This is the right upright of an indoor desktop rack, leaning back 5° under 206 N that acts 125 mm behind its front face. From its lower front outer edge, in mm along the post, 19-inch panels need 9.5 square holes 16.95 in, at 6.35, 22.225 and 38.1 in each of four 44.45 units from 47.5 up, and nothing beyond 24.5 in; a crossbar covers the front up to 47, with M5 screws 16.95 in at 9.4 and 41.15 up, and butts on an edge 24.25 in; a side bracket has M5 screws 18.5 back at 9 and 54 up, a prop 37 back at 71.5 up, reaching 5.5 in, and a level floor 5.5 below the edge with a 1.5 corner radius. The post also takes cable ties, rear cage nuts and a hidden M5 earth stud; 3,000 are made a year.

Bending is 206 × 0.125 = 26 N m, and the post must also offer a face to the prop and a foot to the floor. One folded section does all three: front flange, 37 mm web, 12 mm step inward and a rear flange to 57 mm depth. In 1.5 mm S235 the weakest section, through holes and slots, sees about 35 MPa.

The blank is turret punched, folded three times and powder coated. Square holes are 9.6 mm, which the coat brings to 9.46. Holes of 6.4 mm take clinch nuts, so the screws need no spanner behind.

Above the crossbar the front flange narrows to 23.5 mm, leaving 1 mm for coat and play; only 1.75 mm of metal remains beside the square holes. Step and rear flange run down to the floor as a heel, cut level. It starts 4 mm in, clear of the bracket's corner radius. Four slots of 26 × 8 mm take cable ties.

The model, in FreeCAD:

```python
"""Right post. Origin: the lower end, where front face and outer face meet."""

import FreeCAD as App
import Part
from FreeCAD import Vector

T = 1.5  # gauge of all five steel pieces
BEND_R = 1.5
CORNER_R = 4
UNITS = 4
U = 44.45
U_HOLES = (6.35, 22.225, 38.1)
COLUMNS = 465.1
OPENING = 452  # 450 stays clear with the coat and the play of the crossbar's screws
SQUARE = 9.6  # 9.5 when coated
LEAN = 5
POSTS_W = 499  # over both webs
POST_H = 231
POST_RISE = 7  # above the bracket's underside
FRONT_W = (POSTS_W - OPENING) / 2
PAD_W = 24.25  # the front flange behind the crossbar, whose top flange butts against it
WEB_D = 37
STEP_W = 12
POST_D = 57
HEEL_IN = 4  # from here inward, step and rear flange reach down to the sole
COLUMN_IN = (POSTS_W - COLUMNS) / 2
REAR_COLUMN_D = 50
FIRST_U = 47.5
SQUARE_HS = [FIRST_U + n * U + h for n in range(UNITS) for h in U_HOLES]
TICK_L, TICK_W, TICK_DEPTH = 6, 1, 0.2  # stamped; the white that fills them after coating is left off
TICK_IN = 7.5
TICK_HS = [FIRST_U + (n + 1) * U for n in range(UNITS)]
SLOT_L, SLOT_W = 26, 8
SLOT_PITCH = 15
SLOTS = [(WEB_D / 2 + k * SLOT_PITCH / 2, FIRST_U + n * U) for n in (1, 3) for k in (-1, 1)]
FRONT_SCREW_HS = (FIRST_U - U + U_HOLES[0], FIRST_U - U + U_HOLES[2])
SIDE_SCREWS = [(WEB_D / 2, h) for h in (9, 54)]
EARTH = (WEB_D / 2, 31.5)  # stud for the earth lead, inside the right post
THREAD = 5
CLINCH_D = 6.4

earthed = True

X, Y, Z = Vector(1, 0, 0), Vector(0, 1, 0), Vector(0, 0, 1)

# section of bent sheet, down to the bracket's underside
r, R = BEND_R, BEND_R + T  # inside and outside of a bend
front_bend = Vector(-R, R, 0)
web_bend = Vector(-R, WEB_D - R, 0)
step_bend = Vector(T - STEP_W + r, WEB_D + r, 0)
section = Part.Wire([
    Part.makeLine(Vector(-PAD_W, 0, 0), Vector(-R, 0, 0)),
    Part.makeCircle(R, front_bend, Z, 270, 360),
    Part.makeLine(Vector(0, R, 0), Vector(0, WEB_D - R, 0)),
    Part.makeCircle(R, web_bend, Z, 0, 90),
    Part.makeLine(Vector(-R, WEB_D, 0), Vector(T - STEP_W + r, WEB_D, 0)),
    Part.makeCircle(r, step_bend, Z, 180, 270),
    Part.makeLine(Vector(T - STEP_W, WEB_D + r, 0), Vector(T - STEP_W, POST_D, 0)),
    Part.makeLine(Vector(T - STEP_W, POST_D, 0), Vector(-STEP_W, POST_D, 0)),
    Part.makeLine(Vector(-STEP_W, POST_D, 0), Vector(-STEP_W, WEB_D + r, 0)),
    Part.makeCircle(R, step_bend, Z, 180, 270),
    Part.makeLine(Vector(T - STEP_W + r, WEB_D - T, 0), Vector(-R, WEB_D - T, 0)),
    Part.makeCircle(r, web_bend, Z, 0, 90),
    Part.makeLine(Vector(-T, WEB_D - R, 0), Vector(-T, R, 0)),
    Part.makeCircle(r, front_bend, Z, 270, 360),
    Part.makeLine(Vector(-R, T, 0), Vector(-PAD_W, T, 0)),
    Part.makeLine(Vector(-PAD_W, T, 0), Vector(-PAD_W, 0, 0)),
])
section.translate(Vector(0, 0, -POST_RISE))
post = Part.Face(section).extrude(Vector(0, 0, POST_RISE + POST_H))

# heel, cut level with the sole
below_sole = Part.makeBox(
    4 * POST_D, 4 * POST_D, POST_RISE,
    Vector(-2 * POST_D, -2 * POST_D, T - 2 * POST_RISE),
)
below_sole.rotate(Vector(0, 0, 0), X, LEAN)
# front flange and web end above it
beside_heel = Part.Face(Part.makePolygon([
    Vector(-POST_D, -T, 0),
    Vector(T, -T, 0),
    Vector(T, POST_D, 0),
    Vector(-HEEL_IN, POST_D, 0),
    Vector(-HEEL_IN, WEB_D / 2, 0),
    Vector(-POST_D, WEB_D / 2, 0),
    Vector(-POST_D, -T, 0),
])).extrude(Vector(0, 0, -POST_RISE))
post = post.cut(below_sole).cut(beside_heel)

# above the crossbar the front flange steps back to the opening
post = post.cut(Part.makeBox(PAD_W - FRONT_W, T, POST_H, Vector(-PAD_W, 0, FIRST_U)))
short_edges = [e for e in post.Edges if e.Length < 2 * T]
front_corners = sorted(
    [e for e in short_edges if e.CenterOfMass.x < T / 2 - FRONT_W],
    key=lambda e: e.CenterOfMass.z,
)
rear_corners = [e for e in short_edges if e.CenterOfMass.y > POST_D - T / 2]
post = post.makeFillet(CORNER_R, [front_corners[0], front_corners[-1], *rear_corners])

# front flange: cage nut holes, and clinch nut holes for the crossbar
post = post.cut([
    Part.makeBox(SQUARE, T, SQUARE, Vector(-COLUMN_IN - SQUARE / 2, 0, h - SQUARE / 2))
    for h in SQUARE_HS
])
post = post.cut([
    Part.makeCylinder(CLINCH_D / 2, T, Vector(-COLUMN_IN, 0, h), Y)
    for h in FRONT_SCREW_HS
])

# a stamped tick at the top of each unit
post = post.cut([
    Part.makeBox(TICK_L, TICK_DEPTH, TICK_W, Vector(-TICK_IN - TICK_L / 2, 0, h - TICK_W / 2))
    for h in TICK_HS
])

# web: cable tie slots, holes for clinch nuts and earth stud; rear flange: cage nut holes
w, s = SLOT_W / 2, (SLOT_L - SLOT_W) / 2
slot = Part.Face(Part.Wire([
    Part.makeLine(Vector(0, w, -s), Vector(0, w, s)),
    Part.Arc(Vector(0, w, s), Vector(0, 0, s + w), Vector(0, -w, s)).toShape(),
    Part.makeLine(Vector(0, -w, s), Vector(0, -w, -s)),
    Part.Arc(Vector(0, -w, -s), Vector(0, 0, -s - w), Vector(0, w, -s)).toShape(),
])).extrude(Vector(-T, 0, 0))
post = post.cut([slot.translated(Vector(0, d, h)) for d, h in SLOTS])
post = post.cut([
    Part.makeCylinder(CLINCH_D / 2, T, Vector(-T, d, h), X)
    for d, h in SIDE_SCREWS
])
if earthed:
    post = post.cut(Part.makeCylinder(THREAD / 2, T, Vector(-T, *EARTH), X))
post = post.cut([
    Part.makeBox(T, SQUARE, SQUARE, Vector(-STEP_W, REAR_COLUMN_D - SQUARE / 2, h - SQUARE / 2))
    for h in SQUARE_HS
])

result = post
Part.show(result)
```
